The upper arm of a reception robot needs a backbone between two 5 mm steel end plates, to which it is welded. Take the shoulder joint as datum. The upper plate stands upright, its rear face 21 mm behind the datum, its tail ending 50 mm below. The lower plate lies level, its top 170 mm below, and has a 5 mm drain hole 26 mm behind the datum. Two cover halves are drawn together through the backbone by 2.9 mm screws running fore and aft, 60 and 135 mm below the datum. Visitors may push the fingertips, 600 mm below, with 50 N in any direction, or twist the arm with 18 N m when the elbow is bent. The rear cover's inner face lies 34 mm behind the datum at the lower end and 40 near the top. One hundred a year, indoors.

Bending and twisting in one member call for a closed section, and there are only 13 mm of depth at the lower end. A box tube of 25 by 10 by 2 mm fits, with its back 31 mm behind the datum. A solid bar of that size would be about twice as heavy. Mild steel S235 is sold in this size and welds readily.

The piece is sawn to 154 mm, from 16 to 170 mm below the joint, so that the upper plate laps it by 34 mm and the lower one closes its end. Two 3.4 mm holes pass the cover screws.

The weakest place is the upper hole under a push fore and aft: 50 N x 540 mm = 27 N m, over about 255 mm³, gives 106 MPa. That is less than half the yield of 235 MPa. The 18 N m twist adds about 25 MPa of shear in its own case. Zinc plating follows the welding; the bath drains from the tube through the hole in the lower plate.

The part in OpenSCAD (millimetres):

```openscad
// Arm spar.

$fn = 96;

eps = 0.01;

CLEAR_3 = 3.4;  // clearance hole for an M3 screw

TONGUE = [7, 14];
FRICTION_T = 2;
SPAR_TUBE = [25, 10, 4];  // width, depth, corner
SPAR_WALL = 2;
SPAR_TOP = -16;
SPAR_PLATE_T = 5;
FOOT_Z = -175;
SPAR_HEAD_Y = TONGUE[1] + FRICTION_T;
SPAR_Y = SPAR_HEAD_Y + SPAR_PLATE_T;  // the tube's front face
SPAR_END = FOOT_Z + SPAR_PLATE_T;     // and its lower end
SPAR_MIDDLE = SPAR_Y + SPAR_TUBE[1] / 2;
ARM_SCREW_Z = [-60, -135];

module rounded_rectangle(width, depth, corner) {
    offset(r = corner)
        square([width - 2 * corner, depth - 2 * corner], center = true);
}

module tube_profile() {
    difference() {
        rounded_rectangle(SPAR_TUBE[0], SPAR_TUBE[1], SPAR_TUBE[2]);
        rounded_rectangle(
            SPAR_TUBE[0] - 2 * SPAR_WALL,
            SPAR_TUBE[1] - 2 * SPAR_WALL,
            SPAR_TUBE[2] - SPAR_WALL
        );
    }
}

module arm_spar() {
    difference() {
        translate([0, SPAR_MIDDLE, SPAR_END])
            linear_extrude(height = SPAR_TOP - SPAR_END)
                tube_profile();

        for (z = ARM_SCREW_Z)
            translate([0, SPAR_MIDDLE, z])
                rotate([90, 0, 0])
                    cylinder(d = CLEAR_3, h = SPAR_TUBE[1] + 2 * eps, center = true);
    }
}

arm_spar();
```
